A small motor drives each quadcopter rotor through one gear stage, and this is the gear on the motor's shaft. Measure from the motor's front face, along the shaft.

The steel shaft is plain, 1.0 mm across and 4 mm long. Just ahead of the motor it passes a seat 0.9 mm thick with a 4.8 mm hole; the motor is fitted with the gear already on, so the gear must go through that hole. On one side, from 1.8 mm off the shaft's axis outward, a fixed ledge lies at 3.6 mm. The motor has some end play.

The mating acetal wheel has 60 teeth, module 0.3, 20° pressure angle and profile shift −0.3. It stands at 10.68 mm centres, from 1.3 to 3.2 mm. The reduction must be 60:11.

Torque is 0.85 mN m at 36,000 rpm, and 2.6 mN m stalled. It runs dry. 400,000 a year are needed.

The reduction fixes 11 teeth, few enough for the tooth roots to be undercut. A profile shift of +0.3 removes most of that and thickens the roots. The tips then measure 4.1 mm, which still passes the 4.8 mm hole.

PA6 runs dry against acetal and stretches over a plain shaft without a key. The bore is 0.95 mm, 0.05 mm tight, with a small chamfer at one end to start the press. Between bore and tooth root there is 0.9 mm of material. The grip must hold the 2.6 mN m of a stall, which is to be tested.

The gear is 2.7 mm long. Pressed on to 0.4 mm from the motor, it ends at 3.1 mm and leaves 0.5 mm over the ledge for end play. It covers 1.8 mm of the wheel's teeth. Injection moulding forms teeth and bore in one shot.

CAD program (build123d, mm):

```python
"""Pinion, about its end away from the motor: z = 0 lies 3.1 mm from the motor's front face, and +z runs toward the motor. The chamfered end goes on to the shaft first."""

import math
from build123d import *

MODULE = 0.3
PINION_TEETH = 11
SHIFT = 0.3
BACKLASH = 0.07
PINION_WIDE = 2.7
PINION_BORE = 0.95


def polar(r, angle):
    return r * math.cos(math.radians(angle)), r * math.sin(math.radians(angle))


def lead_in(d, z, way, at=(0, 0), size=0.3):
    """The chamfer at the mouth z of a hole that runs up (1) or down (-1)."""
    return Solid.make_cone(d / 2 + size, d / 2, size, Plane((*at, z), z_dir=(0, 0, way)))


def gear_outline(teeth, shift):
    """Involute teeth of 20 degrees, with one tooth on +x."""
    pressure, pitch_r = math.radians(20), MODULE * teeth / 2
    base_r, root_r, tip_r = pitch_r * math.cos(pressure), pitch_r + MODULE * (shift - 1.25), pitch_r + MODULE * (shift + 1)
    involute = lambda a: math.tan(a) - a
    half = (MODULE * (math.pi / 2 + 2 * shift * math.tan(pressure)) - BACKLASH / 2) / (2 * pitch_r) + involute(pressure)
    start_r = max(base_r, root_r)
    radii = (start_r, (start_r + tip_r) / 2, tip_r)
    flank = [(r, math.degrees(half - involute(math.acos(base_r / r)))) for r in radii]
    edges = []
    for k in range(teeth):
        middle, step = k * 360 / teeth, 360 / teeth
        rise, fall = [polar(r, middle - a) for r, a in flank], [polar(r, middle + a) for r, a in flank[::-1]]
        gap = [fall[-1], polar(root_r, middle + flank[0][1]), polar(root_r, middle + step - flank[0][1]), polar(start_r, middle + step - flank[0][1])]
        edges += [Edge.make_three_point_arc(*rise), Edge.make_line(rise[-1], fall[0]), Edge.make_three_point_arc(*fall)]
        edges += [Edge.make_line(p, q) for p, q in zip(gap, gap[1:]) if math.dist(p, q) > 1e-6]
    return Face(Wire(edges))


with BuildPart() as pinion:
    with BuildSketch():
        add(gear_outline(PINION_TEETH, SHIFT))
        Circle(PINION_BORE / 2, mode=Mode.SUBTRACT)
    extrude(amount=PINION_WIDE)
    add(lead_in(PINION_BORE, PINION_WIDE, -1, size=0.15), mode=Mode.SUBTRACT)

result = pinion.part
```
